A low housing on top of a robot covers its electronics, and this part closes one long side of it. The opening is 281 mm long and 43 mm high, measured from the lid it stands on. Behind it lie the bent tabs of the two end walls and the down-turned flange of the top. They have 3.3 mm holes for 3.2 mm rivets. From each end these stand at 11 mm (14 and 31 mm up), and at 27 and 51 mm (both 35 mm up). Track cleats run 15 mm outside. It sees dust, knocks and hands, and six are made a year.

Its neighbours already bring the tabs and the flange that the rivets need, so this side can stay a flat sheet with no bends. I cut it by laser from 1.5 mm of 5052-H32. Top and end walls stiffen it along three edges, and the flange backs it up between the rivet groups.

It fills the opening exactly, 281 × 43 mm, and has eight 3.3 mm holes. The rivets' low heads stay well inside the 15 mm to the cleats.

Hands touch this housing, so the rim must not cut. The sheet is too long to tumble; both edges are chamfered 0.4 mm instead, and the corners get a 1 mm radius. It is then painted.

CAD program (build123d, mm):

```python
"""Deck side."""

from functools import cache
from build123d import *

EDGE_BREAK = 0.4  # round the plates that are too long or too thin to tumble
SHEET_T = 1.5
DECK_REAR, DECK_FRONT, DECK_H = -269, 12, 43
DECK_L = DECK_FRONT - DECK_REAR
DECK_RIVET_HOLE = 3.3
WALL_RIVETS, TOP_RIVETS = ((11, 14), (11, 31)), ((27, 35), (51, 35))  # from the deck's end, above the lid


def break_rim(plate):
    """Both edges of a flat plate's outline."""
    faces = plate.faces().sort_by(Axis.Z)
    chamfer(faces[0].outer_wire().edges() + faces[-1].outer_wire().edges(), EDGE_BREAK)


def deck_rivets(pattern):
    return [(s * (DECK_L / 2 - x), z) for x, z in pattern for s in (-1, 1)]


@cache
def make_deck_side():
    with BuildPart() as side:
        with BuildSketch():
            RectangleRounded(DECK_L, DECK_H, 1, align=(Align.CENTER, Align.MIN))
            with Locations(*deck_rivets(WALL_RIVETS + TOP_RIVETS)):
                Circle(DECK_RIVET_HOLE / 2, mode=Mode.SUBTRACT)
        extrude(amount=SHEET_T)
        break_rim(side)
    return side.part


result = make_deck_side()
```
